Inside a pneumatic gripper, this piece turns a piston's 14.3 mm stroke into 10 mm of travel at three jaws, at 0, 120 and 240 degrees. Heights count from the rod's piston end, with the jaws open: the piston sits on the first 3 mm of a 14 mm rod, held by an M8 screw; a bush lies from 3.3 to 11.3 and a 14×2.5 seal at 14; the housing's floor is at 17, with pockets 14.3 mm wide under the jaws, and a cover at 43. Each jaw has a 5 mm groove at 35 degrees to the axis, its outer wall at radius 19.5 at height 42.5, closed at 3.2 mm to one side of the centre line, and inside it a 4.5 mm lip that ends 3 mm to the other side; piston and spring push with up to 3,090 N, 600 pieces are needed a year, and only plain grinding wheels are available.

Rod and head are one piece, so no joint lies between the rod and the ramps. The blank is turned from 16MnCr5 and milled to a three-armed star; it is then case hardened and ground, and the rod is hard chromed for its seal.

Each arm ends in a slanted rib, 4.98 mm thick for the 5 mm groove. Behind it a 5.5 mm groove gives the jaw's lip 1 mm of room. This groove opens to one side, so a plain wheel reaches the rib's inner face. What joins rib to arm is 3.7 mm thick, with R0.5 roots: the pocket's width allows little more, and this is the spot to watch in a load test.

The head is 10.5 mm high. It stays 0.5 mm under the cover when open and 0.7 mm above the floor when closed. Its 47 mm rim tapers the ribs' lower ends into a lead-in for assembly.

CAD program (CadQuery, mm):

```python
"""Wedge, standing on the rod's piston end. The heights named _Z count from the gripper's mounting face, 51 mm below that end."""

from math import cos, hypot, radians, sin, tan
import cadquery as cq

JAW_ANGLES = (0, 120, 240)
RAMP_ANGLE = 35  # from the axis; with a friction of 0.1 and 60 N for the seals, 6 bar alone give a jaw 574 N opening and 545 N closing
SLOPE = tan(radians(RAMP_ANGLE))
PLAY = 0.05  # off the rod, before it is plated
FOOT_PLAY, HOOK_PLAY = 0.03, 0.02  # off the jaws' feet and the wedge's ribs, all ground: together 0.045 along the stroke
CHAMFER = 0.5
BREAK = 0.3
SEAL_LEAD = 1.5  # length of the CHAMFER-deep cones that a seal passes
SLOT_Z = 74
SLOT_W = 25
WELL_D = 24
BORE_Z = 54
ROD_D = 14
JAW_LOW = 19.5
FOOT_W = SLOT_W - FOOT_PLAY
RAMP_R, RAMP_Z = 19.5, SLOT_Z + JAW_LOW  # where the pushing face comes out of the jaw's top
HOOK_T, LIP_T, LIP_ROOM = 5, 4.5, 1  # square to the ramp
RIB_T = HOOK_T - HOOK_PLAY
HOOK_W, HOOK_ROOM, ARM_BACK = 6, 0.2, 6.9  # across the ramp; the arm's back counts from the centre line
HOOK_FLOOR = HOOK_W / 2 + HOOK_ROOM
HOOK_ROOT = 0.5  # radius in the grooves
WEDGE_D, WEDGE_H, WEDGE_FILLET = 47, 10.5, 12  # the rim tapers the lower end of each rib to a lead-in
ROD_PILOT = 3
ROD_Z = BORE_Z - ROD_PILOT
WEDGE_L = RAMP_Z - ROD_Z
ROD_L = WEDGE_L - WEDGE_H
ROD_RELIEF_D, ROD_RELIEF_W, ROD_FILLET = 13.5, 1.6, 1
ROD_TAP_D, ROD_TAP_DRILL, ROD_TAP_THREAD, ROD_TAP_DEPTH = 8, 6.8, 17, 20


def across(x, z):
    """The plane of the hook's section: x across the ramp, y out of the wedge."""
    a = radians(RAMP_ANGLE)
    return cq.Plane(origin=(x, 0, z), xDir=(0, 1, 0), normal=(sin(a), 0, -cos(a)))


def hook_walls(x, top, bottom, width):
    """Outer and inner wall of a hook's groove, as (x, z) from top to bottom; the acute edge of each is cut back to a land."""
    wide = width / cos(radians(RAMP_ANGLE))
    low, back = x + (top - bottom) * SLOPE, BREAK * SLOPE
    outer = [(x + back, top), (x + back, top - BREAK), (low, bottom)]
    inner = [(x - wide, top), (low - wide - back, bottom + BREAK), (low - wide - back, bottom)]
    return outer, inner


def hook_groove(x, top, bottom, width):
    """The room of a hook's groove, with round roots, open toward +y."""
    outer, inner = hook_walls(x, top, bottom, width)
    return (
        cq.Workplane("XZ", origin=(0, -HOOK_FLOOR, 0))
        .polyline([*inner, *reversed(outer)])
        .close()
        .extrude(-FOOT_W)
        .faces("<Y")
        .edges("not |X")
        .fillet(HOOK_ROOT)
    )


def around(body, angle):
    return body.rotate((0, 0, 0), (0, 0, 1), angle)


def star(length):
    """The wedge's three arms, seen along the axis."""
    arm = (
        cq.Workplane("XY")
        .moveTo(-HOOK_W / 2, -ARM_BACK)
        .rect(length, ARM_BACK + HOOK_W / 2, centered=False)
        .extrude(WEDGE_L)
    )
    arms = arm
    for angle in JAW_ANGLES[1:]:
        arms = arms.union(around(arm, angle))
    return (
        arms.edges("|Z")
        .filter(lambda e: hypot(e.Center().x, e.Center().y) < WELL_D / 2)
        .fillet(WEDGE_FILLET)
    )


rod = ROD_D - PLAY
hook = hook_groove(RAMP_R - RIB_T / cos(radians(RAMP_ANGLE)), WEDGE_L, ROD_L, LIP_T + LIP_ROOM)

# Rod and head, with a round grinding relief between them
wedge = (
    cq.Workplane("XZ")
    .moveTo(0, 0)
    .lineTo(rod / 2 - CHAMFER, 0)
    .lineTo(rod / 2, SEAL_LEAD)
    .lineTo(rod / 2, ROD_L - ROD_RELIEF_W)
    .lineTo(ROD_RELIEF_D / 2, ROD_L - ROD_RELIEF_W + CHAMFER)
    .lineTo(ROD_RELIEF_D / 2, ROD_L - ROD_FILLET)
    .tangentArcPoint((ROD_FILLET, ROD_FILLET))
    .lineTo(WEDGE_D / 2, ROD_L)
    .lineTo(WEDGE_D / 2, WEDGE_L)
    .lineTo(0, WEDGE_L)
    .close()
    .revolve(360, (0, 0, 0), (0, 1, 0))
    .intersect(star(WEDGE_D))
)

# Each arm gets its groove and its ramp, which leave a rib with two chamfered edges
ramp = (
    cq.Workplane(across(RAMP_R, WEDGE_L))
    .rect(SLOT_W, WEDGE_H, centered=(True, False))
    .extrude(2 * WEDGE_H, both=True)
    .pushPoints([(HOOK_W / 2, 0), (HOOK_W / 2, -RIB_T)])
    .polygon(4, 2 * BREAK)
    .extrude(2 * WEDGE_H, both=True)
)
for angle in JAW_ANGLES:
    wedge = wedge.cut(around(hook, angle)).cut(around(ramp, angle))

# Tapped hole in the rod's end
wedge = (
    wedge.faces("<Z")
    .workplane(origin=(0, 0, 0))
    .hole(ROD_TAP_DRILL, ROD_TAP_DEPTH)
    .faces("<Z")
    .workplane(origin=(0, 0, 0))
    .cskHole(ROD_TAP_D, ROD_TAP_D + 2 * BREAK, 90, ROD_TAP_THREAD)
)

result = wedge
```
